Between the copper and the steel of a small motor's stator, this piece insulates one winding slot on a 24 V supply, and with eight slots a motor 800,000 are needed a year. The slot is 54 mm long and, measured from the motor's axis, widens from 7.8 mm at 18.5 mm out to 12.6 mm at 24.3 mm, with 0.8 mm corners; a 2.0 mm mouth in its narrow side faces the bore, and a winding needle works through it. At each end a cover plate 1 mm thick has a window of the slot's outline that must be lined up with the slot, and the copper, at up to 130 °C, sheds about 3 W through the liner's two flanks.

Heat argues for a thin wall and handling for a stiff one. Polyester film of 0.2 mm suits both: over two flanks of about 6 by 54 mm, 3 W costs 3 × 0.0002 / (0.15 × 0.00065) = 6 K. At 130 °C the film is at the top of its class, so the winding has no temperature to spare.

The blank is die-cut and folded hot to the slot's outline, with 0.03 mm of play all round so that it can be pushed in from one end. Its narrow side is open by 2.6 mm, wider than the steel mouth, so the needle doesn't catch the film. The flaps left on both sides still cover the steel to within 0.3 mm of the mouth.

It is 55.4 mm long. The extra 0.7 mm at each end stands in the cover plate's window, which lines the plate up and leaves no bare steel edge at the slot's end.

The model, in OpenSCAD:

```openscad
// Slot liner. Polyester film, folded to the slot and open toward the bore.

$fn = 96;

LENGTH = 76;
CAP = 11;  // each cap, from its outer face to the stack
STACK = LENGTH - 2 * CAP;
BORE = 34;
POLES = 8;
POLE_W = 7;
POLE_TEETH = 6;
SHOE_ROOT = 18.6;
SHOE_TIP = 18.4;
SLOT_BACK = 24.3;
SLOT_CORNER = 0.8;
TEETH = 50;
TOOTH_GAP = 1.3;
PITCH = 360 / TEETH;
HALF_POLE = 180 / POLES;
SHOE_ANGLE = POLE_TEETH * PITCH / 2 - asin(TOOTH_GAP / BORE);  // from a pole's middle to its tip
MOUTH = 2.6;
LINER_T = 0.2;
LINER_PLAY = 0.03;
LINER_L = STACK + 1.4;  // its ends stand in the insulators, and centre them

function slope(depth, angle) = depth * tan(angle);

function polar(radius, angle) = [radius * cos(angle), radius * sin(angle)];

// Half a winding slot beside the pole on +x: shoe tip, shoe root, and the corner at the yoke.
function slot_corners() = [
    polar(SHOE_TIP, SHOE_ANGLE),
    [SHOE_ROOT, POLE_W / 2],
    [SLOT_BACK / cos(HALF_POLE) - slope(POLE_W / 2, HALF_POLE), POLE_W / 2]
];

// The like point on the next pole.
function across_slot(point) =
    let (turn = 360 / POLES)
    [point.x * cos(turn) + point.y * sin(turn), point.x * sin(turn) - point.y * cos(turn)];

// The slot's outline, drawn in from the walls by inset.
module winding_slot(inset) {
    near = slot_corners();
    offset(r = SLOT_CORNER - inset)
        offset(delta = -SLOT_CORNER)
            polygon(concat(near, [for (i = [len(near) - 1 : -1 : 0]) across_slot(near[i])]));
}

module mouth() {
    rotate(HALF_POLE)
        translate([SHOE_TIP, 0])
            square(MOUTH, center = true);
}

module liner() {
    linear_extrude(LINER_L, center = true)
        difference() {
            winding_slot(LINER_PLAY);
            winding_slot(LINER_PLAY + LINER_T);
            mouth();
        }
}

liner();
```
